- Couples light between laser and photodiode arrays on a circuit board and eight fibres that run parallel to the board. Datum: the arrays' row and the board's face.
- Arrays: light at 850 nm, square to the board, from 0.5 mm above it. Channels lie 0.625, 0.875, 1.125 and 1.375 mm either side of centre.
- Fibres: in an MT ferrule, 6.4 x 2.5 x 8 mm, with a back flange 3.0 high. Two 0.7 mm holes at 4.6 mm pitch. The board ends 3.2 mm behind the row.
- A spring clip presses the ferrule on. Its arms stand 9.7 apart, with windows 1.7 high whose front edges are 9.9 mm ahead of the ferrule's back.
- Keep dust off the bare dies ahead of the row.
- Room: 4.4 above the board, 10.7 wide.
- Up to 70 °C case temperature, dies warmer; 100,000 a year.

Light that rises from the board has to leave along it, so the block holds a 45 degree face at the arrays' row. At an index of 1.64 total reflection begins at 37.6 degrees, and the face needs no coating. Clear PPSU stands the heat beside the dies.

Eight lenses of 0.3 mm radius look down at the arrays and eight at the fibres. The faces that carry them stand off by the focus, 0.3 / 0.64 + 0.025 = 0.49 mm. The beam runs 2.2 mm above the board, so the ferrule's body clears the board by 0.95 mm.

Two posts, 1.5 mm long, enter the ferrule. The round one, 0.695 mm across, places it; the other is cut to a diamond, which lets the pitch vary slightly.

Walls of 1 mm form a hood over the dies, open only toward the board. Square-backed barbs 0.5 mm high hold the clip. One mould slide forms posts and fibre lenses together, and must hold microns.

The model, in CadQuery:

```python
"""Lens block. Stands over the dies, and turns their light into the ferrule. It is set with the lasers lit, then glued.

z rises from the board's face. The arrays' row is at x = -24.3 (BEAM_X), and the ferrule lies behind it, toward -x.
"""

import cadquery as cq

EDGE_R = 0.3
FIT = 0.05
PLAY = 0.1
DRAFT = 2.5
MT_PIN = 0.7
MT_PINS = 4.6
FIBRE_PITCH = 0.25
MT_FLANGE_H = 3
MT_PLAY = 0.005
FIBRE_Y = [(place - 6.5) * FIBRE_PITCH for place in (1, 2, 3, 4, 9, 10, 11, 12)]  # four receive, four transmit
LENS_FRONT, LENS_FACE, LENS_W, LENS_WALL = -18.5, -26.5, 9.6, 1
BEAM_X, BEAM_H, MIRROR_W, PIN_L = -24.3, 2.2, 4, 1.5
DIAMOND_W, DIAMOND_H = 0.6, 0.9  # one post is relieved to a diamond pin, which takes up error and thermal growth of the pitch
LENS_STEP, LENS_H = BEAM_X + 0.5, BEAM_H + MT_FLANGE_H / 2
LENSLET_R, LENSLET_SAG, INDEX, ARRAY_H, RECESS_W, RECESS_H = 0.3, 0.025, 1.64, 0.5, 3.4, 1  # the arrays stand on ceramic carriers
FOCUS = LENSLET_R / (INDEX - 1) + LENSLET_SAG  # from the face that carries the lenses to the arrays, or to the fibres
DIE_ROOM = ARRAY_H + FOCUS
BARB_X, BARB_L, BARB_OUT, BARB_H = -24.6, 1.4, 0.5, 1.6


def mirrored(half):
    return [*half, *((u, -v) for u, v in reversed(half))]


def room(length, width, height, radius=0.9, floor_radius=0.4):
    """A cored room: its outline at z = 0, drafted toward its floor at the given height."""
    plan = cq.Sketch().rect(length, width).vertices().fillet(radius)
    return (
        cq.Workplane("XY")
        .placeSketch(plan)
        .extrude(height, taper=DRAFT)
        .faces(">Z")
        .edges()
        .fillet(floor_radius)
    )


roof, half, sunk = DIE_ROOM + LENS_WALL, LENS_W / 2, LENSLET_R - LENSLET_SAG
lens = (
    cq.Workplane("XZ")
    .polyline([(LENS_FACE, 0), (LENS_FRONT, 0), (LENS_FRONT, roof), (LENS_STEP, roof), (LENS_STEP, LENS_H), (LENS_FACE, LENS_H)])
    .close()
    .extrude(half, both=True)
    .edges("|Y")
    .filter(lambda e: abs(e.Center().x - LENS_STEP) < FIT)
    .fillet(EDGE_R)
)
core = room(LENS_FRONT - LENS_FACE - 2 * LENS_WALL, LENS_W - 2 * LENS_WALL, DIE_ROOM)
lens = lens.cut(core.translate(((LENS_FRONT + LENS_FACE) / 2, 0, 0)))

# Mirror at 45 degrees, by total reflection
mirror = (
    cq.Workplane("XZ")
    .polyline([(BEAM_X + BEAM_H - roof, roof), (LENS_FRONT, roof), (LENS_FRONT, LENS_H), (BEAM_X + BEAM_H - LENS_H, LENS_H)])
    .close()
    .extrude(MIRROR_W / 2, both=True)
)
lens = lens.cut(mirror)

# Barbs for the clip
barbs = (
    cq.Workplane("XY", origin=(0, 0, BEAM_H))
    .polyline(mirrored([(BARB_X, half + BARB_OUT), (BARB_X - EDGE_R, half + BARB_OUT), (BARB_X - BARB_L, half)]))
    .close()
    .extrude(BARB_H / 2, both=True)
)
lens = lens.union(barbs)

# MT guide posts, and between them a recess for the fibres' lenses; one optical insert holds them to microns
for y in (-MT_PINS / 2, MT_PINS / 2):
    face = cq.Workplane("YZ", origin=(LENS_FACE, y, BEAM_H))
    post = face.circle((MT_PIN - MT_PLAY) / 2).extrude(-PIN_L)
    if y > 0:
        diamond = (
            cq.Workplane("YZ", origin=(LENS_FACE, y, BEAM_H))
            .polyline([(DIAMOND_W / 2, 0), (0, DIAMOND_H / 2), (-DIAMOND_W / 2, 0), (0, -DIAMOND_H / 2)])
            .close()
            .extrude(-PIN_L)
        )
        post = post.intersect(diamond)
    lens = lens.union(post)
lens = lens.faces("<X").edges().chamfer(PLAY)
recess = (
    cq.Workplane("YZ", origin=(LENS_FACE, 0, BEAM_H))
    .rect(RECESS_W, RECESS_H)
    .extrude(FOCUS)
    .edges("|X")
    .fillet(EDGE_R)
)
lens = lens.cut(recess)

# A lens over each channel of the dies and one before each fibre, as spheres
for x, z in ((BEAM_X, DIE_ROOM + sunk), (LENS_FACE + FOCUS + sunk, BEAM_H)):
    for y in FIBRE_Y:
        lens = lens.union(cq.Workplane("XZ", origin=(x, y, z)).sphere(LENSLET_R))

result = lens
```
